The oil cylinder of a busbar cutter screws into a collar, M76 × 2, and must be tight when its release knob points to the front. This ring lies between the cylinder's mouth and the collar's floor, and decides where the cylinder stops.

- Collar floor: flat from 60 to 76.5 mm diameter. A return spring works in the 60 mm bore inside it.
- Cylinder mouth: flat from 63 to 73 mm diameter.
- The space allowed between the two is nominally 1 mm.
- The ring goes in through the collar's thread, 73.8 mm inside.
- The knob must end within 5° of the front, whatever the start of the two threads.
- The cylinder's mouth turns on the ring as it is tightened. Oil pressure lifts the cylinder away from it, so it carries only the tightening force.
- 600 cutters a year, one ring in each.

Where two threads start cannot be held closely enough to point a knob, so the fitter picks the ring's thickness at assembly. The thread advances 2 mm a turn. Rings in steps of 0.05 mm therefore shift the stop by 360° × 0.05 / 2 = 9°, and the nearest one brings the knob within 4.5°.

The drawn ring is the nominal one, 1 mm thick. It is laser-cut from hard spring steel strip, which is not easily scored when the cylinder's mouth turns on it under load, and then tumbled to take off the burr.

The outside is 73 mm. That reaches the outer edge of the flat on the cylinder's mouth and still drops through the 73.8 mm thread. Nothing centres the ring: on the 76.5 mm floor it can lie (76.5 − 73) / 2 = 1.75 mm to one side. A 61 mm bore would lie under the full inner edge of the mouth, but its edge could then stand 1.75 − 0.5 = 1.25 mm inside the spring's room, where the coils can rub on it. The bore is therefore 64 mm: it stays 2 − 1.75 = 0.25 mm outside that room wherever the ring lies, and a centred ring gives up only 0.5 mm of the mouth's 5 mm wide flat.

The model, in FreeCAD:

```python
"""Cylinder shim."""

import FreeCAD as App
import Part
from FreeCAD import Vector

SHIM_BORE, SHIM_D, SHIM_T = 64, 73, 1  # the shim is picked so that the tight cylinder has its knob in front

bore = SHIM_BORE  # stays outside the spring's room even when the ring lies to one side
outside = SHIM_D
height = SHIM_T

result = Part.makeCylinder(outside / 2, height).cut(Part.makeCylinder(bore / 2, height + 2, Vector(0, 0, -1)))
Part.show(result)
```
